This wheel drives a shaker's crankshaft from a belt and carries its two balance weights. 2,000 a year.

- Datum: shaft axis; z = 0 at the top of the fixed bearing hub under it. The hub is 30 mm across there and widens downward by 2° a side.
- Shaft: 13.98 mm, with a seat for an M4 set screw 4.8 wide and 1 deep, centred at z 10.35 on the +y side.
- Belt: round, 3 mm, its middle at z −3. The motor gives 4,000 rpm at most, on a pulley of 28 mm at the cord; the shaft must reach 1,800 rpm.
- Weights: half rings 12.7 thick. One lies on z 4, toward −y, inner radius 13.5; the other hangs under z −7, toward +y. Each has two M4 threads, at (±16, −16) and (±16, 16).
- The weights pull outward with 215 and 130 N at top speed.

A cord diameter of 56 mm gives 2:1, so 4,000 rpm at the motor makes 2,000 at the shaft.

The belt runs below the top of the bearing hub, so the wheel has to hang over it. I hollow it from below, 35 mm across and 8 mm deep: 1 mm clear above the hub, over 2 mm round it, with a 3 mm web left. The rim is 11 mm thick, which puts both weights on their planes, and its half-round groove has a 1.65 mm radius for the 3 mm cord.

Four 4.3 mm holes go right through the rim, between the hollow and the groove, with 1.7 mm left at the groove's floor. Each weight is pulled against the rim by screws from the other side.

Above the rim stands a 26 mm hub, 12.7 mm long, inside the upper weight. Its M4 cross hole is on the open side, where a key can reach it. All round faces are turned from 6061 bar; the holes are drilled in a jig.

CAD program (build123d, mm):

```python
"""Crank pulley. Here z = 0 is its underside, 7 below the top of the bearing hub; PULLEY_Z and BELT_Z are heights above the bench."""

from build123d import *

UP = (Align.CENTER, Align.CENTER, Align.MIN)
CUT = Mode.SUBTRACT


def four(x, y, about=(0, 0)):
    return [(about[0] + i * x, about[1] + j * y) for j in (-1, 1) for i in (-1, 1)]


CRANK_D = 14
PULLEY_Z, BELT_Z, PULLEY_LIP, BELT_D, BELT_GROOVE_R = 40, 44, 0.15, 3, 1.65
WEIGHT_T = 12.7
WEIGHT_HOLES = four(16, 16)
BIG_PULLEY = (56, 26, CRANK_D)
BIG_HEIGHTS = (BELT_Z - PULLEY_Z, 11, WEIGHT_T)
CUP_D = 35
CUP_H = 8


def rod(d, low, high, **words):
    with Locations((0, 0, low)):
        Cylinder(d / 2, high - low, align=UP, **words)


def pulley(cord_d, hub_d, bore, cord_z, rim_h, hub_h):
    with BuildPart() as part:
        Cylinder(cord_d / 2 + PULLEY_LIP, rim_h, align=UP)
        Cylinder(hub_d / 2, rim_h + hub_h, align=UP)
        with Locations((0, 0, cord_z)):
            Torus((cord_d - BELT_D) / 2 + BELT_GROOVE_R, BELT_GROOVE_R, mode=CUT)
        Hole(bore / 2)
        with Locations(Location((0, 0, rim_h + hub_h / 2), (-90, 0, 0))):
            Cylinder(2, hub_d, align=UP, mode=CUT)
    return part.part


with BuildPart() as wheel:
    add(pulley(*BIG_PULLEY, *BIG_HEIGHTS))
    rod(CUP_D, 0, CUP_H, mode=CUT)
    with Locations(*WEIGHT_HOLES):
        Hole(2.15)

result = wheel.part
```
